In a robot's lift, a ball nut pushes a carriage up and down through this piece, with up to 7.5 kN. The screw's axis stands 90.5 mm in front of the carriage's flat face, a 14.5 mm steel plate that can be tapped; the nut has a 50 mm body, 78 mm long, above a flange with six 9 mm holes on a 65 mm circle, at 0, 45, 135, 180, 225 and 315° from the line square to the carriage. The screw may stand 0.4 mm out of place, guide blocks leave 115 mm free to each side of it, and inductive switches with a 5 mm range on all metals, 23 mm in front of the carriage and 73 to 115 mm to one side, must see the piece at both ends of travel. Yearly need: 150.

Nut and carriage face lie square to each other, so one block milled from 6061-T6 gives both seats without welding. An 84 mm wide body, 60 mm high, carries the nut. Behind it a 20 mm flange spreads to 180 mm, and its ears pass the switches 3 mm away.

The bore is 51 mm for the 50 mm nut. With the play in the nut's screw holes, this lets the nut settle on the screw before six M8 screws are tightened.

Four M10 screws hold the flange at y = ±60, 15 and 45 mm up. The thrust's moment is 7500 N × 90.5 mm = 679 N m, which pulls the farther pair with 6.8 kN each. Where the body meets the flange, the stress is 7500 × 70.5 / (84 × 60² / 6) = 10.5 MPa. The inner corners are rounded to 8.5 mm for the cutter. They set the body's width: on a 90 mm body these rounds would reach out to y = ±53.5, but the 16 mm heads of the M10 screws reach in to ±52, and would stand on them, up to 0.13 mm off the flange. At 84 mm the rounds end at ±50.5, and the heads lie flat with 1.5 mm to spare, of which the play in their 11 mm holes can take 0.5 mm.

The part in FreeCAD (millimetres):

```python
"""Nut bracket. The nut has play in it, and finds its place on the screw before its flange is tightened."""

import math
import FreeCAD as App
import Part
from FreeCAD import Vector

ARM_X = 355
LEAD_IN = 0.5
COLUMN = 230
CARRIAGE_X = ARM_X + COLUMN / 2
CARRIAGE_T = 14.5
SCREW_X = 575
NUT_PCD = 65
NUT_ANGLES, BRACKET, BRACKET_SCREWS = (0, 45, 135, 180, 225, 315), (20, 180, 84, 60), [(y, z) for y in (-60, 60) for z in (15, 45)]
NUT_D = 50
NUT_PLAY = 1
PITCH = {2.5: 0.45, 3: 0.5, 4: 0.7, 5: 0.8, 6: 1, 8: 1.25, 10: 1.5, 12: 1.75, 16: 2}
CORE = {2.5: 2.05, 3: 2.5, 4: 3.3, 5: 4.2, 6: 5, 8: 6.8, 10: 8.5, 12: 10.2, 16: 14}
CLEAR = {2.5: 2.9, 3: 3.4, 4: 4.5, 5: 5.5, 6: 6.6, 8: 9, 10: 11, 12: 13.5, 16: 17.5}
X, Z = Vector(1, 0, 0), Vector(0, 0, 1)


def polar(r, angle):
    return r * math.cos(math.radians(angle)), r * math.sin(math.radians(angle))


def outline(points):
    """A face through points; the third number rounds that corner."""
    corners = [Vector(x, y, 0) for x, y, r in points]
    arcs = []
    for i, b in enumerate(corners):
        r = points[i][2]
        u = (corners[i - 1] - b).normalize()
        v = (corners[(i + 1) % len(corners)] - b).normalize()
        half_angle = u.getAngle(v) / 2
        reach = r / math.tan(half_angle)
        middle = b + (u + v).normalize() * (r / math.sin(half_angle) - r)
        arcs.append((b + u * reach, middle, b + v * reach))
    edges = []
    for arc, following in zip(arcs, arcs[1:] + arcs[:1]):
        edges.append(Part.Arc(*arc).toShape())
        edges.append(Part.LineSegment(arc[2], following[0]).toShape())
    return Part.Face(Part.Wire(edges))


def drilled(places, into, d, depth):
    return [Part.makeCylinder(d / 2, depth + 1, p - into, into) for p in places]


def seated(place, into, d, depth):
    """A bore with a lead-in."""
    return [
        Part.makeCone(d / 2 + 2 * LEAD_IN, d / 2, 2 * LEAD_IN, place - into * LEAD_IN, into),
        Part.makeCylinder(d / 2, depth - LEAD_IN, place + into * LEAD_IN, into),
    ]


def tapped(places, into, m, grip):
    """Blind threads for screws that enter by grip."""
    full = math.ceil(2 * (grip + 1.5 * PITCH[m])) / 2
    deep = full + 2 * PITCH[m]
    tools = drilled(places, into, m, full)
    for p in places:
        tools.append(Part.makeCylinder(CORE[m] / 2, deep - full, p + into * full, into))
        tools.append(Part.makeCone(CORE[m] / 2, 0, 0.3 * CORE[m], p + into * deep, into))
    return tools


def nut_screws(z):
    return [Vector(*polar(NUT_PCD / 2, a), z) for a in NUT_ANGLES]


t, ears, w, h = BRACKET  # w keeps the inner rounds clear of the M10 screws' heads
back, end = CARRIAGE_X + CARRIAGE_T - SCREW_X, 44
half = [(back, -ears / 2, 2), (back + t, -ears / 2, 2), (back + t, -w / 2, 8.5), (end, -w / 2, 12)]
bracket = outline(half + [(x, -y, r) for x, y, r in half[::-1]]).extrude(Z * h)
bracket = bracket.cut(seated(Vector(0, 0, 0), Z, NUT_D + NUT_PLAY, h + 1))
bracket = bracket.cut(tapped(nut_screws(0), Z, 8, 18))
bracket = bracket.cut(drilled([Vector(back, y, z) for y, z in BRACKET_SCREWS], X, CLEAR[10], t + 4))

result = bracket
Part.show(result)
```
